A small worm runs between two limbs of an aluminium carrier, and each limb needs a bearing for it. The limbs' inner faces are 7.4 mm apart. Each has a 4.00 mm bore, 2.2 mm deep, and on the far side of the upper limb a gear's hub turns 0.1 mm away, so nothing may project there. On one side of each bore the limb's inner face stays flat only to 2.55 mm from the axis, where a corner radius of 1.3 mm begins. The worm is 6.3 mm long with a root diameter of 4.75 mm and a 3 mm countersink at its bore; its hardened shaft is 2.47 mm. It turns at about 310 rpm for a second or so at a time, greased, and pushes endways with up to 160 N, one way when the finger grips and the other way when it opens. End play should be about 0.1 mm. We build 2,400 of these bearings a year.

Since the push comes from both ends, each bearing has to take thrust as well as guide the shaft, which calls for a flanged bush. The end play sets the flange: (7.4 − 6.3 − 0.1) / 2 = 0.5 mm thick. At 5.5 mm across it covers the worm's whole root. But its rim, 2.75 mm from the axis, reaches 0.2 mm past the start of the corner radius, which would hold a sharp-edged flange about 0.015 mm off the limb. So the rim's back edge has a 0.2 mm chamfer, and the flange seats on the flat alone. The worm bears at least on the ring between 3 and 4.75 mm, 10.7 mm², so 160 N makes 15 MPa. Greased phosphor bronze on hardened steel takes that for short runs.

The bore is 2.5 mm, 0.03 mm free on the shaft while the bush is loose. Pressing it in closes the bore by about 0.01 mm and leaves 0.02 mm, enough for a greased shaft of this size. Outside, the body is 4.02 mm, a light press in the limb, with the last 0.3 mm tapered to start it. It is 2.2 mm long and ends flush with the limb, clear of the hub.

It is turned from bar. Seat and bore are cut in one chucking, so that they run true to each other, and the thrust face follows.

The model, in FreeCAD:

```python
"""Worm bush. 0.02 tight in its limb; the flange takes the worm's thrust."""

import FreeCAD as App
import Part
from FreeCAD import Vector

BUSH_BORE, BUSH_D, BUSH_FLANGE_D, BUSH_FLANGE_T = 2.5, 4, 5.5, 0.5
BUSH_CHAMFER = 0.2  # on the flange's back edge, clear of the limb's corner radius
LIMB_IN = 3.7
LIMB_OUT = 5.9


def outline(corners):
    """A face in the XZ plane through corners (u, v)."""
    points = [Vector(u, 0, v) for u, v in corners]
    return Part.Face(Part.makePolygon(points + points[:1]))


BUSH_L = LIMB_OUT - LIMB_IN
BUSH = [(BUSH_BORE / 2, -BUSH_FLANGE_T), (BUSH_FLANGE_D / 2, -BUSH_FLANGE_T), (BUSH_FLANGE_D / 2, -BUSH_CHAMFER), (BUSH_FLANGE_D / 2 - BUSH_CHAMFER, 0), (BUSH_D / 2 + 0.01, 0),
        (BUSH_D / 2 + 0.01, BUSH_L - 0.3), (BUSH_D / 2 - 0.15, BUSH_L), (BUSH_BORE / 2, BUSH_L)]

result = outline(BUSH).revolve(Vector(0, 0, 0), Vector(0, 0, 1), 360)
Part.show(result)
```
